A toothed belt drives a small carriage, and its front end must be held inside the groove of an aluminium rail. Design the piece in the groove that grips the belt's teeth.

- Groove: throat 6.2 wide through lips 1.6 thick, then 11 wide; from 3.65 below the face its sides slope in at 45° to a floor 6.1 wide, which is 6.1 below the face. It is open at the rail's front end.
- Belt: 6 wide, 2 mm pitch, teeth 0.75 high and 1.3 wide at the root, pointing into the groove. Five teeth are available. Its tooth roots lie level with the inner side of the lips.
- A block outside the rail backs the belt. One M3 x 10 screw passes through 6 mm of that block, 1 of it inside the throat, on the groove's centre line, and draws the two together. It must stand clear of the belt.
- With the screw slack, the piece slides along to tension the belt without losing it.
- Peak pull 33 N. Build rate 4,000 a year.

The piece works as a slot nut with teeth. At 8.6 wide it can't come out through the 6.2 throat and bears on 1.2 mm of each lip, yet it slides in freely from the rail's end. A piece this wide has 3.25 mm of depth between the lips and the groove's sloping sides. At 3 thick it can sink only 0.25 when the screw is slack, so the 0.75 teeth stay in their grooves as long as the block is held against the rail, and it gives the M3 screw six turns of thread. I make it of free-cutting steel, zinc-plated, because that short thread is slackened at every tensioning.

Five round grooves, 1.5 across at 2 mm pitch, face the throat. Each is 0.75 deep, which matches the tooth. The peak pull comes to 33 / 5 = 6.6 N a tooth.

The piece is 18 long. The grooves fill its rear end, the belt stops 1 mm ahead of the middle, and the screw stands 5 ahead, so 2.5 mm of metal separates belt and hole. It is milled from flat bar, with all grooves cut in one setting so that their pitch holds.

The part in CadQuery (millimetres):

```python
"""Anchor jaw. A slot nut whose grooves take the belt's last teeth, and keep them while the screw is slackened.

Its x points to the rail's rear and its z out towards the throat; the grooved face, z = 3, bears on the lips."""

import cadquery as cq

ANCHOR_L = 18
ANCHOR_SCREW_X = -5  # the screw stands ahead of the belt's end
ANCHOR_JAW_W, ANCHOR_JAW_T, ANCHOR_GROOVE_D = 8.6, 3, 1.5
GRIP_TEETH = 5  # at the belt's front end
BELT_PITCH = 2
ANCHOR_GROOVE_XS = [ANCHOR_L / 2 - (k + 0.5) * BELT_PITCH for k in range(GRIP_TEETH)]

grooves = (
    cq.Workplane("XZ")
    .pushPoints([(x, ANCHOR_JAW_T) for x in ANCHOR_GROOVE_XS])
    .circle(ANCHOR_GROOVE_D / 2)
    .extrude(ANCHOR_JAW_W, both=True)
)

jaw = (
    cq.Workplane("XY")
    .box(ANCHOR_L, ANCHOR_JAW_W, ANCHOR_JAW_T, centered=(True, True, False))
    .faces(">Z")
    .workplane(origin=(ANCHOR_SCREW_X, 0, 0))
    .hole(3)  # M3
    .cut(grooves)
)

result = jaw
```
